A robot vacuum's overhung wheel needs an axle that carries 100 N at the tread and 0.9 N m of torque. From the wheel's outer face, the wheel's brass centre (3.85 mm bore) spans 0 to 9.3 mm, the load acts at 9 mm, two bronze bushes of 5 mm bore span 14.2 to 18.2 and 34.5 to 38.5 mm, and a plastic gear with an 8 mm face begins at 19.2 mm; the housing closes at 38.5 mm. The axle enters through the first bush from the gear's side with the gear already on it, the wheel is pressed on afterwards, household dust is about, and 300,000 are needed yearly.

With the load 7.2 mm outside the first bush's middle, bending is 720 N mm. A 4.96 mm journal sees 720 / 12.0 = 60 MPa, which stainless steel 304 bears without hardening, and it does not rust in damp dust.

- The wheel's end has to pass the first bush, so it is 3.9 mm at the blank and its knurl still passes the 5 mm bore. The torque gives 77 MPa of shear there.
- The step at 9.3 mm is the shoulder that the wheel is pressed against, which sets its position without a gauge.
- A second knurl, on a 5.1 mm seat 6 mm long, holds the gear. It never has to pass a bush.
- Cold heading forms the steps without waste at this volume. The journals are then ground, for 0.04 mm of running clearance.
- The axle is 37.6 mm long and ends 0.5 mm short of the housing.

The model, in CadQuery:

```python
"""Axle, along z from the wheel's end; the wheel's outer face lies at z = 4.2."""

import cadquery as cq

AXLE_D = 4.96
AXLE_Z = (4.6, 42.2)
AXLE_END_D, AXLE_END_TO = 3.9, 13.5                             # 4.15 over its knurl, which passes the bush; the wheel stops on the shoulder
GEAR_SEAT_D, GEAR_SEAT_Z = 5.1, (24.4, 30.4)                    # knurled; the output gear is moulded round it


def axle_profile():
    """The half section (r, z) for a revolve about z."""
    (z0, z1), (s0, s1) = AXLE_Z, GEAR_SEAT_Z
    end, shaft, seat = AXLE_END_D / 2, AXLE_D / 2, GEAR_SEAT_D / 2
    return [(0, z0), (end - 0.3, z0), (end, z0 + 0.3), (end, AXLE_END_TO), (shaft, AXLE_END_TO), (shaft, s0), (seat, s0), (seat, s1), (shaft, s1),
            (shaft, z1 - 0.3), (shaft - 0.3, z1), (0, z1)]


def make_axle():
    # The two knurls are drawn plain, at the size of their blanks
    return cq.Workplane("XZ").polyline(axle_profile()).close().revolve(360, (0, 0), (0, 1))


result = make_axle()
```
